- Anchors a small vacuum cylinder and its return spring inside a wafer gripper, and stops the gripper's backward travel.
- Datum: robot wrist axis in the fork's top face; y forwards, z up.
- Cylinder: Ø20.8, rear edge chamfered 2.5 mm, rear face at y = 32, axis at x = 0, z = 11. A 9.525 mm threaded stud, 8 mm long, points backwards and takes a 2.4 mm nut.
- Spring: Ø6.5, axis at x = 24.5, z = 15, rear end at y = 32.5, pushing back with up to 4.4 N.
- A 6 mm rubber bumper strikes at x = 16, z = 16.2, on a face at y = 37.
- Stands in a seat milled 1 mm into the deck, under a lid at z = 22. The deck is at z = 6 and the seat's floor at z = 5; the seat has R3.2 corners and leaves 0.1 mm round the block.
- The deck has M2.5 threads at x = ±15.5, y = 32.5. It is cut through under the cylinder (x ±11.5, from y = 30 forwards) and pocketed to z = 3.5 under the nut (x ±9, from y = 24.5 forwards).
- Room: x −27 to 32.5, y 20 to 37.
- Loads: 11.9 N from the cylinder; 50 N on the bumper if someone pushes the gripper.
- Must lift out upwards for repair. 200 a year.

Three things load this block at different heights, so it is one solid bar, 51.5 mm long, 9 mm deep and 14.5 mm high, milled from 6061.

The stud is only 8 mm long. A notch 23 mm wide takes the cylinder's rear end and leaves a 4 mm web, so web and nut use 6.4 mm of thread. The 9.6 mm hole fits the stud closely and sets the axis.

The spring sits in a blind hole, 7 mm wide and 4.5 mm deep, which keeps it from wandering. The bumper meets plain metal between that hole and the notch.

Two M2.5 screws go down through the full height at x = ±15.5, with sunk heads. The 50 N push acts 11.2 mm above the seat's floor and tips the block about its chamfered rear edge, 4.2 mm behind the screws: 560/4.2 = 133 N, nearly all on the screw beside the bumper. Both screws come out from above.

The model, in build123d:

```python
"""Cylinder mount."""

from build123d import *

CLEAR = {1.6: 1.8, 2: 2.2, 2.5: 2.7, 3: 3.2}
EDGE = 0.3  # edge break
SEAT_Z = 5
MILL_R = 3.2
AXIS_Z = 11
CYL_Y = 32
CYL_L = 30
MOUNT_X, MOUNT_Y, MOUNT_TOP, MOUNT_NOTCH_X = (-20, 31.5), (28, 37), 19.5, 11.5
MOUNT_HOLE_D, MOUNT_SCREW_X, MOUNT_CBORE_D, MOUNT_CBORE_DEPTH = 9.6, 15.5, 5, 3
SPRING_X, SPRING_Z, SPRING_SEAT_D, SPRING_SEAT_L = 24.5, 15, 7, 4.5
FORWARD = (-90, 0, 0)
BACKWARD = (90, 0, 0)


def both(points):
    """Points and their mirror images across the centre line."""
    return [(side * x, y) for x, y in points for side in (1, -1)]


MOUNT_SCREWS = both([(MOUNT_SCREW_X, sum(MOUNT_Y) / 2)])


def rounded_rectangle(x0, y0, x1, y1, r):
    with BuildSketch() as sketch:
        with Locations(((x0 + x1) / 2, (y0 + y1) / 2)):
            RectangleRounded(x1 - x0, y1 - y0, r)
    return sketch.sketch


def mount_outline():
    """Notched for the cylinder, whose stud passes through the web."""
    with BuildSketch() as sketch:
        add(rounded_rectangle(MOUNT_X[0], MOUNT_Y[0], MOUNT_X[1], MOUNT_Y[1], MILL_R))
        add(rounded_rectangle(-MOUNT_NOTCH_X, CYL_Y, MOUNT_NOTCH_X, CYL_Y + CYL_L, MILL_R), mode=Mode.SUBTRACT)
    return sketch.sketch


with BuildPart() as mount:
    with BuildSketch(Plane.XY.offset(SEAT_Z)):
        add(mount_outline())
    extrude(amount=MOUNT_TOP - SEAT_Z)
    chamfer(mount.edges().filter_by(Plane.XY), EDGE)
    with Locations(*[(x, y, MOUNT_TOP) for x, y in MOUNT_SCREWS]):
        CounterBoreHole(CLEAR[2.5] / 2, MOUNT_CBORE_D / 2, MOUNT_CBORE_DEPTH)
    with Locations(Location((0, MOUNT_Y[0], AXIS_Z), BACKWARD)):
        CounterSinkHole(MOUNT_HOLE_D / 2, MOUNT_HOLE_D / 2 + EDGE, counter_sink_angle=90)
    with Locations(Location((SPRING_X, MOUNT_Y[1], SPRING_Z), FORWARD)):
        CounterSinkHole(SPRING_SEAT_D / 2, SPRING_SEAT_D / 2 + EDGE, SPRING_SEAT_L, counter_sink_angle=90)

result = mount.part
```
